Two halves meeting on the leg's mid-plane enclose the left knee drive of an exoskeleton; we need 100 of the outer one a year. From the knee axis, y is rearward and z up. The drive screw runs upward at y −62, from z 58 to 324; the halves enclose it from z 52 to 239, where its motor begins, and the parts inside reach 17 mm from the mid-plane. Idler axles of 10 mm at (−47, 72) and (−47, 212) put up to 4 kN each on this half. Cross pins of 6 mm at (−33, 234) and (−90, 234) put 1 kN each. The axles are fixed in the other half and the cross pins in the drive. The 25 mm joint pin ends 17 mm out, carries up to 5.8 kN and is held by an M5 screw. The leg link's head and its 64 mm pulleys turn within 14.5 mm of the mid-plane, the head's front out to a radius of 57 mm; the link's neck, from 44 mm below the axis, is 16 mm to either side. Its stop faces arrive at 95° from rearward with the knee 2° past straight, radii 38 to 49, and at 75° with it bent by 132°, radii 38 to 45. Fingers need 25 mm in front of the straight shank, whose front is 16 mm ahead of its centreline, tilted 7° forward. Countersunk M3 screws hold the drive's end block at (−73, 61.8) and its head block at (−40, 233.5). M3 threads take the motor cap at (−32, 190) and (−92, 190), a panel at (−92, 62) and (−92, 172), the driver cover at (−34, 92) and (−34, 172), and cable clips at (−60, 160), (−23, 44) and (4, 43).

The loads arrive at small holes in a thin wall, so the half is milled from 7075-T6 plate, the inside first.

It is 20 mm deep with a 17 mm room, which leaves a 3 mm wall. An idler axle ends flush with the outside and has a 0.5 mm chamfer, so it presses on the wall with 4,000 / (10 × 2.5) = 160 MPa. The cheek is 5.5 mm thick and takes the joint pin in a blind seat 2.5 mm deep, so only a countersunk M5 shows outside. Less the pin's chamfer, that seat sees about 110 MPa.

The four dowel holes are 0.03 mm over size, because the dowels are already fixed when this half slips over them. Three M4 screws close the thick edge, which is hollowed between them.

A solid bridge across the clevis, from 75° to 95°, is the stop for both ends of travel. A thin guard of 62 mm radius covers pulleys and anchors, and ends 27 mm short of the straight shank, or 26 mm at the stop, 2° further on.

The part in build123d (millimetres):

```python
"""Left knee outer half."""

import math
from functools import cache
from build123d import *

TUBE_Y = 12
KNEE_TILT = 7
SCREW_OFFSET = 62
IDLER_R = 15
BOX_HALF, BOX_DEEP, BOX_LONG, ROOM_X, CHEEK_X = 20, 36, 187, 17, 14.5
ROOM = (-33, 25, 3, 177)
KNEE_END = 52
IDLER_Z = (20, 160)
IDLER_PIN = 10
BOX_BOLTS, CAP_BOLTS, FOOT_BOLT = [(30.5, 22), (30.5, 100), (30.5, 166)], [(-30, 138), (30, 138)], (11, 9.8)
HEAD_BOLT, HEAD_PINS = (-22, 181.5), [(-29, 182), (28, 182)]
CHEEK_R = 21
PIN_D = 25
PIN_SEAT = 2.5
WEB_R = 33
DOWEL_PLAY = 0.03
KNEE_READER = 105
COLLAR_Z = 130
KNEE_PANEL_BOLTS = [(-92, 62), (-92, 172)]
COVER_BOLTS = [(-34, 92), (-34, 172)]
KNEE_CLIP = (-60, 160)
CHEEK_CLIPS = [(-23, 44), (4, 43)]
GUARD_R = 62
GUARD_X = 16.5
GUARD_END = 216
KNEE_STOP, KNEE_STOP_R = (75, 95), (38, 49)
THIGH_KEY_Z = 200
WEB_BOLTS = [(-9, 56.5), (-9, 69.5), (-9, 189), (-9, 203), (-9, 217), (34, 210.5)]
SERVO_HOLES = [(0, 39.5), (0, -39.5)]
KNEE_BOARD = (-9, 134)
BOARD_BOSS = 4
HATCH_AT = (-9, 107)
HATCH_BOLTS = [(u, v) for u in (-12, 12) for v in (-25, 25)]
PITCH = {2: 0.4, 3: 0.5, 4: 0.7, 5: 0.8, 6: 1, 8: 1.25}
CLEAR = {3: 3.4, 4: 4.5, 5: 5.5, 6: 6.6, 8: 9}
HEAD = {3: 5.5, 4: 7, 5: 8.5, 6: 10, 8: 13}
CUT = Mode.SUBTRACT
X, Y, Z = Vector(1, 0, 0), Vector(0, 1, 0), Vector(0, 0, 1)


def polar(r, angle):
    return r * math.cos(math.radians(angle)), r * math.sin(math.radians(angle))


def swung(point, angle):
    """A point of a sketch, turned about the origin."""
    c, s = polar(1, angle)
    return point[0] * c - point[1] * s, point[0] * s + point[1] * c


def outline(*corners):
    """A face through corners (u, v) or (u, v, radius)."""
    points, ends, edges = [Vector(c[0], c[1]) for c in corners], [], []
    for k, (corner, here) in enumerate(zip(corners, points)):
        back, on = (points[k - 1] - here).normalized(), (points[(k + 1) % len(points)] - here).normalized()
        r, half = sum(corner[2:]), math.radians(back.get_angle(on)) / 2
        ends.append((here + back * (r / math.tan(half)), here + on * (r / math.tan(half))))
        if r:
            edges.append(Edge.make_three_point_arc(ends[k][0], here + (back + on).normalized() * (r / math.sin(half) - r), ends[k][1]))
    edges += [Edge.make_line(ends[k - 1][1], end[0]) for k, end in enumerate(ends) if (ends[k - 1][1] - end[0]).length > 1e-6]
    face = Face(Wire.combine(edges, 1e-5)[0])
    return face if face.normal_at().Z > 0 else -face


def patch(u0, u1, v0, v1, r=0):
    return outline((u0, v0, r), (u1, v0, r), (u1, v1, r), (u0, v1, r))


def disc(d, u=0, v=0):
    return Face(Wire.make_circle(d / 2, Plane((u, v, 0))))


def nose(a, b, r):
    """The corner between a and b, counter-clockwise, whose radius r is centred on the origin."""
    first = math.degrees(math.atan2(a[1], a[0]) + math.acos(r / math.hypot(*a)))
    span = (math.degrees(math.atan2(b[1], b[0]) - math.acos(r / math.hypot(*b))) - first) % 360
    return (*polar(r / math.cos(math.radians(span / 2)), first + span / 2), r)


def prism(axis, sketch, a, b, mode=Mode.ADD):
    """Extrudes a sketch from a to b along x (drawn in y, z), y (in x, z) or z (in x, y)."""
    plane, way = {"x": (Plane.YZ, X), "y": (Plane.XZ, Y), "z": (Plane.XY, Z)}[axis]
    extrude([f.moved(Pos(way * min(a, b)) * plane.location) for f in sketch.faces()], amount=abs(b - a), dir=way, mode=mode)


def bore(at, way, d, depth, mode=CUT):
    add(Solid.make_cylinder(d / 2, depth, Plane(at, z_dir=way)), mode=mode)


def tap(at, way, d, depth):
    """A blind thread, with its drilled hole running on."""
    bore(at, way, d, depth)
    bore(at, way, round(d - PITCH[d], 1), depth + 2 * PITCH[d])


def counterbore(at, way, d, sunk, depth):
    bore(at, way, CLEAR[d], depth)
    bore(at, way, HEAD[d] + 0.5, sunk)


def countersink(at, way, d, depth):
    bore(at, way, CLEAR[d], depth)
    add(Solid.make_cone(1.12 * d, d / 2, 0.62 * d, Plane(at, z_dir=way)), mode=CUT)


def bevel(part, axis, size, ends=(0, -1)):
    """Chamfers the outline of the part's end faces along an axis."""
    levels = part.faces().filter_by(axis).group_by(axis)
    chamfer([e for k in ends for f in levels[k] for e in f.outer_wire().edges()], size)


def cartridge_features(hand, place, corner, hollows):
    """The room, seats and screw holes of one half; place takes the cartridge's (y, z) to the housing's. The thick wall is hollowed between its screws."""
    def area(y0, y1, z0, z1, r=0, first=0):
        return outline((*place(y0, z0), first or r), *[(*place(y, z), r) for y, z in ((y1, z0), (y1, z1), (y0, z1))])

    face, inward, play = hand * BOX_HALF, X * -hand, DOWEL_PLAY if hand > 0 else 0
    prism("x", area(*ROOM[:3], BOX_LONG, 3.5, corner) + [area(0, -ROOM[0], *span, 6.5) for span in hollows], 0, hand * ROOM_X, CUT)
    prism("x", area(-BOX_DEEP - 1, BOX_DEEP + 1, ROOM[3] - 0.1, BOX_LONG + 1), 0, hand * ROOM_X, CUT)  # the head block
    for z in IDLER_Z:
        bore((face, *place(-IDLER_R, z)), inward, IDLER_PIN + play, BOX_HALF)
    for y, z in HEAD_PINS:
        bore((face, *place(y, z)), inward, 6 + play, BOX_HALF)
    for y, z in BOX_BOLTS:
        if hand > 0:
            counterbore((face, *place(y, z)), inward, 4, 4.5, BOX_HALF)
        else:
            tap((0, *place(y, z)), -X, 4, 11)
    bore((face, *place(*CAP_BOLTS[0])), inward, 3, BOX_HALF - ROOM_X)
    tap((face, *place(*CAP_BOLTS[1])), inward, 3, 6)
    for y, z in (FOOT_BOLT, HEAD_BOLT):
        countersink((face, *place(y, z)), inward, 3, BOX_HALF - ROOM_X)


def pivot_features(hand, reader):
    """The joint pin's seat, and the pocket of the angle reader."""
    bore((0, 0, 0), X * hand, PIN_D, CHEEK_X + PIN_SEAT if hand > 0 else BOX_HALF)
    if hand > 0:
        countersink((BOX_HALF, 0, 0), -X, 5, 4)
    else:
        prism("x", patch(16.5, 69, -5.5, 5.5, 3.5).rotate(Axis.Z, reader), 0, -ROOM_X, CUT)


def in_knee(y, z):
    return -SCREW_OFFSET - y, KNEE_END + z


KEY_HOLE = (0, *swung((TUBE_Y, THIGH_KEY_Z), -KNEE_TILT))


@cache
def knee_half(hand):
    """The bridge across the clevis is the knee's stop at both ends. The guard ends 27 short of the straight knee's neck; ISO 13854 asks 25 for fingers."""
    front, back, top = -SCREW_OFFSET - BOX_DEEP, BOX_DEEP - SCREW_OFFSET, KNEE_END + BOX_LONG
    brow, hollow, shoulder = (front, KNEE_END), (14, 47), KNEE_END + COLLAR_Z - 4
    web = [(*hollow, 4), (30, 45, 4), (47, 186, 10), (67, 194, 8), (69, 217, 6), (9, 228, 6), (-6, shoulder, 8), (back, shoulder, 3.5)] if hand < 0 else [(*hollow, 10), (back, 62, 6)]
    guard = (disc(2 * GUARD_R) & outline((0, 0), (-90, 40), polar(120, GUARD_END))) + outline((-84, 44), (-74, 32, 8), polar(GUARD_R, 172), polar(GUARD_R - 3, GUARD_END), polar(WEB_R + 1.4, 265), (0, 0))
    guard += disc(2 * WEB_R + 3) + outline((0, 0), polar(WEB_R + 1.4, 45), (12, 43))  # over the pulley and its anchors
    bridge = outline(*[polar(r, KNEE_STOP[0]) for r in KNEE_STOP_R], *[polar(r, KNEE_STOP[1]) for r in KNEE_STOP_R[::-1]])
    with BuildPart() as half:
        prism("x", outline((back, top), (front, top), (*brow, 5), nose(brow, hollow, CHEEK_R), *web), 0, hand * BOX_HALF)
        bevel(half, Axis.X, 1.5, [-(hand > 0)])
        prism("x", guard, 0, hand * GUARD_X)  # the kneecap guard
        clevis = disc(2 * GUARD_R - 6) + outline((-58, 0), (-58, 66), (back, 66), (back, top), (90, top), (90, -70), (0, -70))
        prism("x", clevis - bridge, 0, hand * CHEEK_X, CUT)
        cartridge_features(hand, in_knee, 3.5, [(29, 93), (107, 132), (144, 160)])
        pivot_features(hand, KNEE_READER)
        if hand > 0:
            for y, z in (*KNEE_PANEL_BOLTS, *COVER_BOLTS, KNEE_CLIP, *CHEEK_CLIPS):
                tap((BOX_HALF, y, z), -X, 3, 6)
        else:
            for p in WEB_BOLTS:
                countersink((-BOX_HALF, *swung(p, -KNEE_TILT)), X, 5, 6)
            bore(KEY_HOLE, -X, 6, BOX_HALF)
            prism("x", Pos(*HATCH_AT) * patch(-7, 7, -5, 21, 4), -CHEEK_X, -BOX_HALF, CUT)
            for u, v in HATCH_BOLTS:
                bore((-BOX_HALF, HATCH_AT[0] + u, HATCH_AT[1] + v), X, 3, BOX_HALF - CHEEK_X)
            for u, v in SERVO_HOLES:
                at = (-BOX_HALF, KNEE_BOARD[0] + u, KNEE_BOARD[1] + v)
                bore((-CHEEK_X, *at[1:]), X, 6, BOARD_BOSS, Mode.ADD)
                bore(at, X, 3, BOX_HALF)
    return half.part


@cache
def make_left_knee_outer_half():
    return knee_half(1)


result = make_left_knee_outer_half()
```
